Each resistor has two small terminals at the far end of its mica carrier, one on each side, that join a melting link to the rest of the circuit. 40,000 a year. Datum: carrier centre, x outwards, y along, z up.

- Carrier leg: x = 18 to 25, top face at z = 0.95. Two 2 mm rivets at x = 21.5, y = 86 and 91. Inside x = 18 the carrier is open.
- Link: zinc wire 0.4 mm, lying along y at x = 10.5, z = 0.75, up to y = 91. It must not work loose when hot.
- Second wire: on one side 0.35 mm nichrome, welded on top at x = 15, y = 88.5. On the other, 0.4 mm nickel, welded underneath near x = 15.5.
- Keep 7.5 mm from the end plate at y = 102, and stay beyond y = 82. The side insulation is at x = 26.
- Current 1 A, in pulses 4.25 A, at over 300 °C.

The terminal needs a rivet seat, a weld face and a grip for soft zinc, all in one piece that stays sound above 300 °C. Stainless strip of 0.4 mm does this: it welds well to nickel alloys, and a progressive die makes it complete but for the closing of the tab, which it leaves open enough for the link to slide in.

The plate is 11 x 14 mm. It reaches from the leg over the open bay to x = 10.5, so electrodes can press on the weld from above and below. Two 2.2 mm holes, 5 apart, take the rivets, and the outer corners are rounded to R1.

In the middle of the inner edge a tab 4 mm wide curls under through 270°, on an inner radius of 0.2, and closes round the 0.4 mm link. A plain crimp would work loose, as zinc creeps at over 300 °C. The tab is therefore closed between hot electrodes, so that the zinc alloys to the steel. As tab and holes are symmetrical, the same post fits left and right.

The part in build123d (millimetres):

```python
"""Link post, with its tab as closed round the link.

The origin is the middle of the inner edge, on the underside: x = 10.5, y = 88.5, z = 0.95 from the brief's datum.
Here y points outwards and x lies along the carrier; z is up in both.
"""

from build123d import *

RIVET_HOLE = 2.2
RIVET_X, RIVET_PITCH = 21.5, 5
LEAD_X = 10.5
BRIDGE_W, BRIDGE_L, BRIDGE_T, BRIDGE_R = 14, 11, 0.4, 1
TERMINAL_HOLES = [(k * RIVET_PITCH / 2, RIVET_X - LEAD_X) for k in (-1, 1)]
RUN_D = 0.4
TAB_W, TAB_CURL = 4, 270  # each post's tab, as crimped round an end of the link
curl_w = TAB_W
curl_z = -RUN_D / 2
angle = TAB_CURL

with BuildPart() as plate:
    with BuildSketch() as outline:
        Rectangle(BRIDGE_L, BRIDGE_W, align=(Align.CENTER, Align.MIN))
        fillet(outline.vertices().group_by(Axis.Y)[-1], BRIDGE_R)
        with Locations(*TERMINAL_HOLES):
            Circle(RIVET_HOLE / 2, mode=Mode.SUBTRACT)
    extrude(amount=BRIDGE_T)
    with BuildSketch(Plane.XZ):
        Rectangle(curl_w, BRIDGE_T, align=(Align.CENTER, Align.MIN))
    revolve(axis=Axis((0, 0, curl_z), (-curl_z, 0, 0)), revolution_arc=angle)

result = plate.part
```
